- Corner piece of a robot arm: turns the elbow joint's output through 90° into the forearm, and lets cables round the corner.
- Datum: where the joint's axis crosses the forearm's axis.
- Joint side: spigot Ø116, 17 long, its shoulder 102 from the datum. Forearm side: spigot Ø116, 21 long, shoulder at 106; a neck Ø106 runs on to 36 from the shoulder.
- Each spigot has eleven radial M6 threads 8.5 from its shoulder, every 30°, and in the twelfth place a 6 mm key pin standing 2.5 proud. With x toward the joint and z toward the cover, the joint side's pin stands 15° from +y toward +z, and the forearm side's 15° from +x toward -y.
- Opposite the forearm a cover Ø168 closes it, on a 2 mm foam gasket squeezed to 1.4. The rim under the gasket is tilted by 17°, rising toward the joint, and crosses the axis at 50. Three M4 spacers on a 138 circle, one of them opposite the joint, standing 20 above the datum, hold the cover.
- A two-pin gauge sets the joint's zero: one pin goes into the joint's housing, the other into a Ø3 hole, 2 deep, on the cover's side of this part, 4 from its joint face.
- Peak moment 459 N m.
- Fitters need to reach the cables with the cover off. No sharp edges; people work beside it.
- 300 a year; tooling budget €15,000.

It is a hollow T with a blended corner. Milling that from solid would cut away nearly everything, and a die-casting tool is beyond the budget, so it is sand cast in A356 with a core and milled from three sides.

The barrel is 168 mm outside to match the cover, with a 6.5 mm wall. At 459 N m the plain barrel sees only 3.6 MPa; the opening for the branch raises that, but casting sets the wall rather than strength. The branch is 138 mm outside and blends into the barrel with a 4 mm fillet, which ends 0.3 mm short of the countersinks; one of 4.5 mm would run into them.

Both sockets are bored to 116.06 mm. Round them the walls are 11 and 12 mm thick, so that countersunk M6 heads have room to sink in fully. The wall curves away by 0.33 mm at a head's edge, so a head only 0.1 mm under the crown would stand up to 0.2 mm proud on two sides. The countersinks are therefore Ø14.2, which puts the heads 0.4 mm under the crown. Each socket has a keyway for its pin, so the angle is right at once. Inside, a ledge carries the three M4 threads for the cover's spacers. The rest stays open, for cables and hands.

People work beside it, so the outer edges of both socket faces, the corner where the barrel steps in and the rim's outer edge are rounded to 1 mm. Inside, where hands and cables pass, so are the ledge's edges. The rim's inner edge and the edge where the branch opens into the barrel run through the ledge's curves: they are drawn sharp, and dressed to 1 mm by hand after milling. That leaves the gasket 4.5 mm of flat rim.

CAD program (FreeCAD, mm):

```python
"""Elbow housing. z runs along the forearm's axis toward the cover, and x points toward the joint. The brief's datum is at z = 23."""

import math
import FreeCAD as App
import Part
from FreeCAD import Vector

ELBOW_STEP, ELBOW_END, ELBOW_LIP = 82, 106, 140
CAP_BOSS = 12
CAP_SCREW_ANGLES = (60, 180, 300)
FIT = 0.06
KEY_PLAY = 0.05
MASTERING_HOLE = (3, 2)  # a two-pin gauge in the holes on both sides of a joint sets its zero

barrel, wall, z_branch, branch, face, blend, top, rim, slant = 168, 6.5, 23, 138, 102, 4, 122, 50, 17
ledge, cap_circle, cap_m, cap_spacer = 122, 138, 4, 90
spigot, spigot_l, radial_m, radials, clock = 116, 17, 6, 12, 15
key_pin, key_proud = 6, 2.5
z_top = z_branch + top
z_spacer = z_top - CAP_BOSS - cap_spacer
z_rim = z_branch + rim

PITCH = {3: 0.5, 4: 0.7, 5: 0.8, 6: 1, 8: 1.25, 10: 1.5, 12: 1.75}
CLEARANCE = {3: 3.4, 4: 4.5, 5: 5.5, 6: 6.6, 8: 9, 10: 11, 12: 13.5}
SINK, POINT = 2.24, 0.3  # countersunk head by thread size; a drill's point by its diameter
ROUND_SUNK = 0.4  # how far it lies under the crown of a socket's round wall, which falls away 0.33 at the edge of an M6 head
EDGE_R = 1  # on edges that people and cables touch
UP = Vector(0, 0, 1)
DOWN = Vector(0, 0, -1)
RIGHT = Vector(1, 0, 0)
BACK = Vector(0, 1, 0)


def polar(r, angle, z=0):
    a = math.radians(angle)
    return Vector(r * math.cos(a), r * math.sin(a), z)


def around(count, first=0):
    return [first + 360 * k / count for k in range(count)]


def turned(points):
    """A piece turned about z, from corners (r, z), or (r, z, c) with a fillet of c."""
    corners = [Vector(p[0], 0, p[1]) for p in points]
    bends = []
    for i, p in enumerate(points):
        corner = corners[i]
        if len(p) == 2:
            bends.append([corner])
            continue
        before = (corners[i - 1] - corner).normalize()
        after = (corners[(i + 1) % len(corners)] - corner).normalize()
        half = before.getAngle(after) / 2
        reach = p[2] / math.tan(half)
        middle = corner + (before + after).normalize() * (p[2] / math.sin(half) - p[2])
        bends.append([corner + before * reach, middle, corner + after * reach])
    edges = []
    for bend, following in zip(bends, bends[1:] + bends[:1]):
        if len(bend) == 3:
            edges.append(Part.Arc(*bend).toShape())
        edges.append(Part.LineSegment(bend[-1], following[0]).toShape())
    return Part.Face(Part.Wire(edges)).revolve(Vector(0, 0, 0), UP, 360)


def drill(points, at, along):
    """A turned tool that goes in at a point."""
    tool = turned(points)
    tool.Placement = App.Placement(at, App.Rotation(UP, along))
    return tool


def branch_plane(x=0):
    return App.Placement(Vector(x, 0, z_branch), App.Rotation(BACK, UP, RIGHT, "ZXY"))


# A casting's lower end: where its barrel steps in, and its face
z_step, z_end = z_branch - ELBOW_STEP, z_branch - ELBOW_END


def housing_skin():
    """Barrel and branch, blended."""
    drop = (barrel - ELBOW_LIP) / 4
    body = turned([(0, z_end), (ELBOW_LIP / 2, z_end), (ELBOW_LIP / 2, z_step - drop), (barrel / 2, z_step), (barrel / 2, z_top), (0, z_top)])
    body.rotate(Vector(0, 0, 0), UP, 180)
    arm = Part.makeCylinder(branch / 2, face)
    arm.Placement = branch_plane()
    skin = body.fuse(arm)
    skin = skin.makeFillet(blend, [e for e in skin.Edges if isinstance(e.Curve, Part.BSplineCurve)])
    # The slanted face between a housing and its cap
    above = Part.makeBox(400, 400, 200, Vector(-200, -200, 0))
    above.Placement = App.Placement(Vector(0, 0, z_rim), App.Rotation(BACK, -slant)) * above.Placement
    return skin.cut(above)


def room():
    """The inside of a casting along its axis, with its corners rounded."""
    inside, seat = barrel / 2 - wall, (spigot + FIT) / 2
    rise = 0.3 * (inside - ledge / 2)
    return turned([
        (0, z_end - 1), (seat + 1.5, z_end - 1), (seat, z_end + 0.5), (seat, z_step - 2),
        (inside, z_step + 10, 3), (inside, z_spacer - 10 - rise, 3),
        (ledge / 2, z_spacer - 10, EDGE_R), (ledge / 2, z_spacer + 0.5, EDGE_R),
        (inside, z_spacer + 0.5 + rise, 3), (inside, z_top), (0, z_top)])


def branch_room():
    """The pocket of the branch. In the elbow it opens right through the barrel's wall."""
    pocket = Part.makeCylinder(spigot / 2 - 3, face + 1)
    pocket.Placement = branch_plane()
    return pocket


def socket_plane(at_mouth=False):
    """The face of a socket, in the branch or in the elbow's mouth. z points out of it, and x to its keyway."""
    plane = App.Placement(Vector(0, 0, z_end), App.Rotation(RIGHT, 180)) if at_mouth else branch_plane(face)
    return plane * App.Placement(Vector(0, 0, 0), App.Rotation(UP, clock))


def radial_angles():
    """The screws round a spigot; its key pin stands at 0, between two of them or in the place of one."""
    return [a for a in around(radials, 180 / radials - clock) if a]


def radial_holes(outside, plane):
    """Countersunk holes round a socket, for the screws that go into the spigot in it."""
    r = CLEARANCE[radial_m] / 2
    sink = (SINK * radial_m + 2 * ROUND_SUNK) / 2
    depth = (outside - spigot) / 2 + 2
    profile = [(0, -1), (sink + 1, -1), (r, sink - r), (r, depth), (0, depth)]
    return [drill(profile, plane.multVec(polar(outside / 2, a, -spigot_l / 2)), plane.Rotation.multVec(polar(-1, a))) for a in radial_angles()]


def key_notch(plane):
    """The keyway of a socket."""
    end, width, depth = spigot / 2 + key_proud, key_pin + KEY_PLAY, (spigot_l + key_pin) / 2 + 1
    a, b = Vector(end - 4, -width / 2, 0), Vector(end, -width / 2, 0)
    c, d = Vector(end, width / 2, 0), Vector(end - 4, width / 2, 0)
    outline = Part.Wire([
        Part.LineSegment(a, b).toShape(),
        Part.Arc(b, Vector(end + width / 2, 0, 0), c).toShape(),
        Part.LineSegment(c, d).toShape(),
        Part.LineSegment(d, a).toShape()])
    notch = Part.Face(outline).extrude(Vector(0, 0, -depth))
    return notch.transformed(plane.toMatrix())


def spacer_holes():
    """Seats for the cap's spacers, and the threads under them, through the ledge."""
    holes = []
    for a in CAP_SCREW_ANGLES:
        at = polar(cap_circle / 2, a, z_spacer + 7)
        holes.append(Part.makeCylinder((2 * cap_m + 0.6) / 2, 7, at, DOWN))
        holes.append(Part.makeCylinder(cap_m / 2, 7 + 13 + 2 * PITCH[cap_m], at, DOWN))
    return holes


def mastering_hole():
    d, depth = MASTERING_HOLE
    return drill([(0, -1), (d / 2, -1), (d / 2, depth), (0, depth + POINT * d)], Vector(face - 4, 0, z_branch + branch / 2), DOWN)


def housing():
    """T-shaped casting: in the elbow, the forearm goes in at its lower end, and the joint's output into its branch."""
    socket, floor = (spigot + FIT) / 2, face - spigot_l - 1
    part = housing_skin()
    # Round the rim, both socket faces and the barrel's step. The rim's inner edge and the branch's opening are dressed by hand
    face_edges = [e for f in part.Faces if isinstance(f.Surface, Part.Plane) for e in f.Edges]
    step_edges = [e for e in part.Edges if abs(e.CenterOfMass.z - z_step) < 0.01]
    part = part.makeFillet(EDGE_R, face_edges + step_edges)

    bore = turned([(0, floor), (socket, floor), (socket, face - 0.5), (socket + 1.5, face + 1), (0, face + 1)])
    bore.Placement = branch_plane()
    tools = [room(), branch_room(), bore]
    tools += [key_notch(socket_plane()), key_notch(socket_plane(True))]
    tools += radial_holes(branch, socket_plane()) + [mastering_hole()]
    tools += radial_holes(ELBOW_LIP, socket_plane(True))
    tools += spacer_holes()
    for tool in tools:
        part = part.cut(tool)
    return part.removeSplitter()


result = housing()
Part.show(result)
```
